To empty a laboratory chiller, the user unscrews a cap low on its side. There is no valve behind it, so this cap alone holds the liquid in. Datum: the door's outer face, on the drain's axis, mm.

- Drain nipple: M16 × 1.5, standing 9 out of the door, with a flat end and a bore of 8.4.
- Seal: a loose EPDM disc, Ø16.1 × 2, pressed on the nipple's end and squeezed by about 20%. It must stay in the cap when that is taken off.
- The door is painted sheet, and the cap must not bear on it.
- Liquid: water with up to half glycol, standing 0.43 m above the drain, or about 0.04 bar.
- Opened and closed by hand, without tools.
- 2,000 a year.

Tightness here depends on how far the seal is pressed, so the depth of the cap comes first. The threaded bore is 10.1 mm deep. With the seal squeezed from 2 to 1.6 mm on a nipple 9 mm long, the cap's open end stands 9 + 1.6 − 10.1 = 0.5 mm off the door. The seal takes the load, and the paint is not touched.

The disc is 16.1 mm across, while the thread's crests leave about 14.4 mm open. It springs in behind them and stays in the cap.

I mould the cap in polypropylene, which water and glycol do not attack. The thread is formed on a core that unscrews.

The foot is a flange of 27 mm and the outer end a rim of 25 mm, with a neck of 22.5 mm between for the fingers. Carried through at 27 mm, the wall beside the thread would be 5.5 mm thick and prone to sink marks. The neck brings it to 3.25 mm, near the end web's 2.5 mm. Two slides form it.

Wet fingers would slip on a cap that is round and smooth all over, and nothing would keep it from turning with the core as that unscrews. So the neck has four ribs along its length, 2 mm wide and 1.2 mm high, which keeps their flat crests just inside the rim. Narrower than the 3.25 mm wall, they thicken it little. Two lie on the slides' parting line and two midway between, so that the slides still draw.

CAD program (build123d, mm):

```python
"""Drain cap. Z = 0 is its open end, which stands 0.5 off the door; +Z points away from the door."""

from build123d import *

NIPPLE_D = 16
CAP_L, CAP_FLANGE_D, CAP_NECK_D, CAP_RIM_D, CAP_NECK = 17.5, 27, 22.5, 25, (2, 13)
CAP_DEPTH = 10.1
RIBS, RIB_W, RIB_H = 4, 2, 1.2  # along the neck, for wet fingers and against turning with the core


def turned(*profile):
    """A round body from its (radius, z) profile."""
    with BuildPart() as body:
        with BuildSketch(Plane.XZ):
            Polygon(*profile, align=None)
        revolve(axis=Axis.Z)
    return body.part


(low, high), web = CAP_NECK, CAP_DEPTH + 2.5

with BuildPart() as cap:
    add(turned((0, CAP_DEPTH), (NIPPLE_D / 2, CAP_DEPTH), (NIPPLE_D / 2, 0), (CAP_FLANGE_D / 2, 0), (CAP_FLANGE_D / 2, low - 0.5),
               (CAP_NECK_D / 2, low), (CAP_NECK_D / 2, high), (CAP_RIM_D / 2, high + 1), (CAP_RIM_D / 2, CAP_L - 1),
               (CAP_RIM_D / 2 - 1, CAP_L), (9.5, CAP_L), (8.3, CAP_L - 1.2), (8, web), (0, web)))
    with Locations((0, 0, low - 0.5)), PolarLocations(CAP_NECK_D / 2 + RIB_H, RIBS):  # two of them on the slides' parting line
        Box(RIB_H + 1, RIB_W, high - low + 1.5, align=(Align.MAX, Align.CENTER, Align.MIN))  # rooted 1 deep in the neck

result = cap.part
```
